The part spans the finger bone between knuckle and middle joint in a chain on the finger's back. Origin: midline of its rear face, 7 mm below the wires, x to the fingertip, z away from the skin.

- Behind: a segment 16.8 mm wide that tilts 18° about y at z = -10. Its two hooks, y = 2.2 to 5.4 and z = 1 to 5.2, curve about that line over 24.5°; ahead of x = 3.86 they keep only y = 3.4 to 5.4. Between them is a 4.4 mm track, where a crossing 1 x 6 pin can stop the tilt. An arched shroud above them, 10.8 mm wide, reaches in up to 6.3 mm.
- Ahead: a slider, 13.6 mm wide, whose face closes at x = 18.5 and draws out 9 mm. Its stem, 8 mm wide and from z = 0.6 to 11, reaches back 11 mm; from z = 0.6 to 5.2 a 6.2 mm heel runs on to 14.3 and a 4 mm toe to 16.6. A sole under the stem, 6 mm wide and down to z = -1, reaches back 4 mm. A slot at z = 2.9 takes a 1.5 x 12 stop pin at x = 13.5.
- Two 1.2 mm wires at y = ±0.65, z = 7 push with 50 N, 58 at most.
- Below: a silicone strip with 1.1 mm studs at x = 2.55 and 4.95, y = ±8.4.

400 a year.

Curved tracks at one end and a stepped bore at the other would need several moving cores in a mould. At 400 a year I print it in PA12 powder, lying down so that the layers run along the tongue; loose powder leaves through the slider's bore.

The outside narrows from 16.8 to 13.6 mm between x = 7.5 and 12.9, to match its neighbours. At the rear, two curved tracks take the hooks, a socket takes the shroud, and a tongue 4 mm wide and 4.2 high reaches back between them over the same 24.5°. It has a cross hole for the 1 mm pin. With noses held on both sides, the gap can only tilt.

The front bore follows the slider with 0.2 mm play. Drawn out by 9 mm, the toe still reaches 16.6 - 9 = 7.6 mm in, but it then lies in the stem's 8.4 mm wide bore, clear of walls and roof. Up and down, the floor and the stop pin in its slot still hold the slider. Sideways only 11 - 9 = 2 mm of the stem is held, and 0.4 mm of total play over 2 mm lets it swing about 11°. At full draw the bore therefore does not keep the slider straight; the strip and the finger in its stall have to. The stop pin's hole runs right through, so each end of the pin sits in solid wall. Two wings with 1.2 mm openings hold the strip at the rear only, which leaves it free to stretch under the slider.

The model, in FreeCAD:

```python
"""Long segment."""

import math
import FreeCAD as App
import Part
from FreeCAD import Vector

FIT = 0.25  # between printed pieces that move on each other
AHEAD = Vector(1, 0, 0)
BACK = Vector(-1, 0, 0)
STRIP, FINGER_Z = 2, -10  # the segments' underside, and the axis of the wearer's finger
WIRE_Z = 7
WIRE_Y = 0.65
WIRE_BORE = 1.5
SEAM, EDGE = 0.05, 0.6  # each end face stands back by SEAM
BOSS_R, COLLAR_R, COLLAR_Z, SOCKET_Z, SOCKET_LOW, SOCKET_FLOOR, LEAD_IN = 2.8, 5.4, 7.1, 7.3, 6.35, 0.95, 0.3
TONGUE_Y, HOOK_Y, HOOK_TOP, TRACK_PLAY, TRACK_BED = 2, 3.2, 5.2, 0.2, 0.1  # half widths of the tongue and of its pin's way, their top at the seam, the play beside and under them
HOOK_PIN_D = 1
HOOK_PIN_L = 6
HOOK_PIN_Z = 3.9
WIDE_L = 7.5
LONG_L = 18.5
SLIDE_PLAY = 0.2
SOLE_L = 4
STEM_L = 11
HEEL_L = 14.3
TOE_L = 16.6
STEM_R = 4
STEM_LOW = 0.6
HEEL_Y = 3.1
BELLY_Y = 6.5
BELLY_LOW = -1
BELLY_H = 4.4
SOLE_Y = 3
STOP_PIN_X = LONG_L - 5
STOP_PIN_Z = 2.9
STOP_PIN_D = 1.5
WING_L, WING_T, WING_Z, WING_HOLE, WING_SPAN, BARB, STUD_X = 5.6, 1, 2, 1.2, 2.8, 0.8, 1.2


class Size:
    """The section of a segment: radius of its back, half widths at shoulder and waist; radius of its end edges."""

    def __init__(self, back, shoulder, waist, edge):
        self.back = back
        self.shoulder = shoulder
        self.waist = waist
        self.edge = edge


class Gap:
    """A joint that opens as it tilts: the pitch of its segments, and the height it turns about.
    Then the underside of hooks and tongue at the seam, the angle that they reach round the centre, and the pin's angle behind the seam."""

    def __init__(self, pitch, centre, low, sweep, pin):
        self.pitch = pitch
        self.centre = centre
        self.low = low
        self.sweep = sweep
        self.pin = pin


WIDE, NARROW = Size(7.2, 8.4, 7, EDGE), Size(6.75, 6.8, 5.9, EDGE / 2)
KNUCKLE = Gap(WIDE_L, FINGER_Z, 1, 24.5, 12)


def rod(base, direction, d, length):
    """A cylinder that stands on the base point."""
    return Part.makeCylinder(d / 2, length, base, direction)


def block(x0, x1, y0, y1, z0, z1):
    return Part.makeBox(x1 - x0, y1 - y0, z1 - z0, Vector(x0, y0, z0))


def polygon_face(points):
    return Part.Face(Part.makePolygon(points + points[:1]))


def with_mirror(shape):
    """The shape and its mirror image on the other side of y = 0."""
    return shape.fuse(shape.mirror(Vector(0, 0, 0), Vector(0, 1, 0))).removeSplitter()


def tilt(gap, angle):
    return App.Placement(Vector(0, 0, 0), App.Rotation(Vector(0, 1, 0), angle), Vector(0, 0, gap.centre))


def arch(size, x):
    """A segment's section at x: round back, thick shoulders, a waist above the wings."""
    crown = size.back * math.sqrt(0.5)
    half = [(size.waist, STRIP), (size.shoulder, WIRE_Z - 0.5), ((size.shoulder + size.back) / 2 * 0.92, WIRE_Z + size.back * 0.4), (crown, WIRE_Z + crown)]
    points = [Vector(x, y, z) for y, z in (*half, (0, WIRE_Z + size.back), *[(-y, z) for y, z in half[::-1]])]
    back = Part.BSplineCurve()
    back.interpolate(points)
    return Part.Wire([back.toShape(), Part.LineSegment(points[-1], points[0]).toShape()])


def ease(part, size, x):
    """Rounds the back's edge on the end face at this x."""
    edges = [e for e in part.Edges if abs(e.CenterOfMass.x - x) < 0.01 and e.Length > 20]
    return part.makeFillet(size.edge, edges)


def passage(x0, x1):
    """The figure-of-eight way of the two wires."""
    return [rod(Vector(x0, side * WIRE_Y, WIRE_Z), AHEAD, WIRE_BORE, x1 - x0) for side in (1, -1)]


def vault(x, r, centre, low):
    """A section at x with a round top and straight sides."""
    top = Part.Arc(Vector(x, r, centre), Vector(x, 0, centre + r), Vector(x, -r, centre)).toShape()
    sides = Part.makePolygon([Vector(x, -r, centre), Vector(x, -r, low), Vector(x, r, low), Vector(x, r, centre)])
    return Part.Face(Part.Wire([top] + sides.Edges))


def turn(gap, z, length):
    """The angle of that length round a gap's centre, at height z."""
    return math.degrees(length / (z - gap.centre))


def runner(gap, y0, y1, z0, z1, start, end):
    """A bar that is curved about a gap's centre from one angle to the other, and has this section at the seam."""
    place = tilt(gap, start)
    section = polygon_face([place.multVec(Vector(0, y, z)) for y, z in ((y0, z0), (y1, z0), (y1, z1), (y0, z1))])
    return section.revolve(Vector(0, 0, gap.centre), Vector(0, 1, 0), end - start)


def track(gap, y0, y1):
    """The room for a hook. It slides on its floor while the wires push, and under its roof while they pull."""
    end, nose = gap.sweep + turn(gap, HOOK_TOP, TRACK_PLAY), (HOOK_TOP - gap.centre) * math.sin(math.radians(gap.sweep)) + TRACK_PLAY
    return runner(gap, y0, y1, gap.low - TRACK_BED, HOOK_TOP + FIT, 0, end).common(block(-nose, nose, y0, y1, BELLY_LOW, WIRE_Z))


def pin_seat(gap):
    """The middle of the pin in a tongue."""
    return tilt(gap, -gap.pin).multVec(Vector(0, 0, HOOK_PIN_Z))


def pin_room(gap, play=0):
    """What the hooks leave free between their noses; here the slider's heel runs in it."""
    start = gap.pitch + pin_seat(gap).x - HOOK_PIN_D / 2 - FIT + play
    return block(start, gap.pitch, -HOOK_Y - TRACK_PLAY + play, HOOK_Y + TRACK_PLAY - play, BELLY_LOW, HOOK_TOP + 1)


def collar_end(gap, grow=0):
    """All behind the collar's end, which slants from its lower edge up to the roof."""
    roof, low = gap.pitch - SOCKET_FLOOR - FIT + grow, SOCKET_LOW + FIT - grow
    outline = ((-1, low), (roof - 1.7, low), (roof, COLLAR_Z + COLLAR_R - 1), (roof, 15), (-1, 15))
    return polygon_face([Vector(x, -10, z) for x, z in outline]).extrude(Vector(0, 20, 0))


def socket(gap):
    """The socket round the boss that guides the wires, and under it the tracks of the two hooks."""
    tracks = with_mirror(track(gap, TONGUE_Y, COLLAR_R + FIT).cut(pin_room(gap, TRACK_PLAY)))
    room = vault(-1, COLLAR_R + FIT, SOCKET_Z, SOCKET_LOW).extrude(AHEAD * (gap.pitch + 1))
    room = room.common(collar_end(gap, FIT))
    room = room.cut(vault(-1, BOSS_R, WIRE_Z, 0).extrude(AHEAD * (gap.pitch + 1)))
    return room.fuse(tracks).removeSplitter()


def tongue(gap):
    """Reaches back between the hooks into the link behind. As each link has its nose in a track of the other, the gap opens only by turning about its centre."""
    neck = runner(gap, -TONGUE_Y, TONGUE_Y, gap.low, HOOK_TOP, -gap.sweep, 1)
    nose = [e for e in neck.Edges if isinstance(e.Curve, Part.Line) and e.BoundBox.YLength < 0.01 and e.CenterOfMass.x < -1]
    neck = neck.makeChamfer(LEAD_IN, nose)
    return neck.cut(rod(pin_seat(gap) - Vector(0, HOOK_PIN_L / 2, 0), Vector(0, 1, 0), HOOK_PIN_D, HOOK_PIN_L))


def wings(size):
    """Two wings about x = 0, each with openings and a barb for the silicone."""
    outline = ((-0.6, 0), (WING_SPAN, 0), (WING_SPAN, WING_T + BARB / 2), (WING_SPAN - BARB, WING_T + BARB / 2), (WING_SPAN - BARB, WING_T), (-0.6, WING_T))
    wing = polygon_face([Vector(-WING_L / 2, size.waist + y, WING_Z + z) for y, z in outline]).extrude(AHEAD * WING_L)
    wing = wing.cut([rod(Vector(x, stud_y(size), 0), Vector(0, 0, 1), WING_HOLE, 5) for x in (-STUD_X, STUD_X)])
    return with_mirror(wing)


def stud_y(size):
    return size.waist + WING_SPAN / 2


def belly(length):
    """It lies in the strip's trough, and its sides thicken the socket's wall up to the strip's lips."""
    return block(SEAM, length - SEAM, -BELLY_Y, BELLY_Y, BELLY_LOW, BELLY_H)


def stem(play=0):
    """The slider behind its ring, or with play the room for it: a sole under the tongue's track, a stem round the wires, and a heel and toe that run on between the hooks."""
    guide = vault(SEAM, STEM_R + play, WIRE_Z, STEM_LOW - play).extrude(BACK * (STEM_L + play))
    sole = block(-SOLE_L - play, SEAM, -SOLE_Y - play, SOLE_Y + play, BELLY_LOW, STEM_LOW)
    runs = [block(-length - play, 0, -half - play, half + play, STEM_LOW - play, HOOK_TOP + play) for length, half in ((HEEL_L, HEEL_Y), (TOE_L, TONGUE_Y))]
    return guide.multiFuse([sole] + runs).removeSplitter()


def make_long_segment():
    """Narrows from the knuckle's section to the finger's. The slider runs in its bore, and on the floor of its belly, which goes on to the mouth as two ledges."""
    neck = LONG_L - WING_L
    segment = Part.Face(arch(WIDE, SEAM)).extrude(AHEAD * (WIDE_L - SEAM))
    segment = segment.fuse(Part.makeLoft([arch(WIDE, WIDE_L), arch(NARROW, neck)], True))
    segment = segment.fuse(Part.Face(arch(NARROW, neck)).extrude(AHEAD * (LONG_L - neck - SEAM))).removeSplitter()
    segment = ease(segment, WIDE, SEAM)
    segment = ease(segment, NARROW, LONG_L - SEAM)
    segment = segment.multiFuse([wings(WIDE).translated(Vector(WIDE_L / 2, 0, 0)), belly(LONG_L)]).removeSplitter()
    segment = segment.cut([socket(KNUCKLE), stem(SLIDE_PLAY).translated(Vector(LONG_L, 0, 0)), *passage(-1, LONG_L)])
    segment = segment.cut(rod(Vector(STOP_PIN_X, -WIDE.shoulder, STOP_PIN_Z), Vector(0, 1, 0), STOP_PIN_D, 2 * WIDE.shoulder))
    return segment.fuse(tongue(KNUCKLE)).removeSplitter()


result = make_long_segment()
Part.show(result)
```
